Each control contact of a transfer switch has a pair of terminals that face each other across the cell, 24,000 terminals a year in all, and each leads 33 A for about 20 ms in every second transfer from a 4.8 × 0.8 mm push-on receptacle to a silver button 3.5 mm across on its underside. Measured outward from the cell's middle, the button is centred at 8 mm, a moulded peg of 2 mm diameter stands at 20 mm, and the body ends at 21.5 mm; from 18 mm up to there the terminal lies in a channel 7.2 mm wide and 0.8 mm deep, further in it reaches over the open cell, a lid closes both, and barriers on both sides run on to 37.5 mm.

The terminal is a flat strip with a contact at one end and a plug tab at the other. At 24,000 a year it is blanked from brass strip, which conducts and is stiff enough for a tab, and tin plated. The 0.8 mm thickness suits both receptacle and channel, so the lid closes flush on it.

It is 7 mm wide and starts 5 mm from the cell's middle. This leaves 1.25 mm of brass beyond the button and 10 mm between the two facing terminals. A 2.1 mm hole drops over the peg, which takes the push and pull of the receptacle.

The tab, 4.8 mm wide, runs from 27 to 34 mm, clear of the body and within the barriers. Its 1.4 mm hole catches the receptacle's detent. The narrowest section is there: (4.8 − 1.4) × 0.8 = 2.7 mm², or 12 A/mm² at 33 A. In 20 ms that warms the brass by less than 0.1 K, so the pulse asks for no more metal.

The part in OpenSCAD (millimetres):

```openscad
// Control terminal.

$fn = 96;

RUN = 0.05;  // play on each side of the peg
TERMINAL_W = 7;
TERMINAL_GAP = 5;
PEG_D = 2;
CONTROL_BODY = [54, 44];
// 4.8 push-on tabs
TAB_T = 0.8;
TAB_W = 4.8;
TAB_Y = [27, 34];
TAB_DETENT = 1.4;

END_R = 1;          // corners at both ends
STEP_R = TAB_T / 2; // corners where the tab meets the body

function middle(pair) = (pair[0] + pair[1]) / 2;

// A plate centred on x, with its own corner radius at each end.
module profile(width, y, r_low, r_high) {
    hull()
        for (side = [-1, 1]) {
            translate([side * (width / 2 - r_low), y[0] + r_low])
                circle(r_low);
            translate([side * (width / 2 - r_high), y[1] - r_high])
                circle(r_high);
        }
}

module terminal() {
    linear_extrude(TAB_T)
        difference() {
            // round the inner corners beside the tab
            offset(r = -STEP_R) offset(delta = STEP_R)
                union() {
                    profile(TERMINAL_W, [TERMINAL_GAP, TAB_Y[0]], END_R, STEP_R);
                    profile(TAB_W, [TAB_Y[0] - 2 * END_R, TAB_Y[1]], END_R, END_R);
                }
            translate([0, CONTROL_BODY[1] / 2 - PEG_D])
                circle(d = PEG_D + 2 * RUN);
            translate([0, middle(TAB_Y)])
                circle(d = TAB_DETENT);
        }
}

terminal();
```
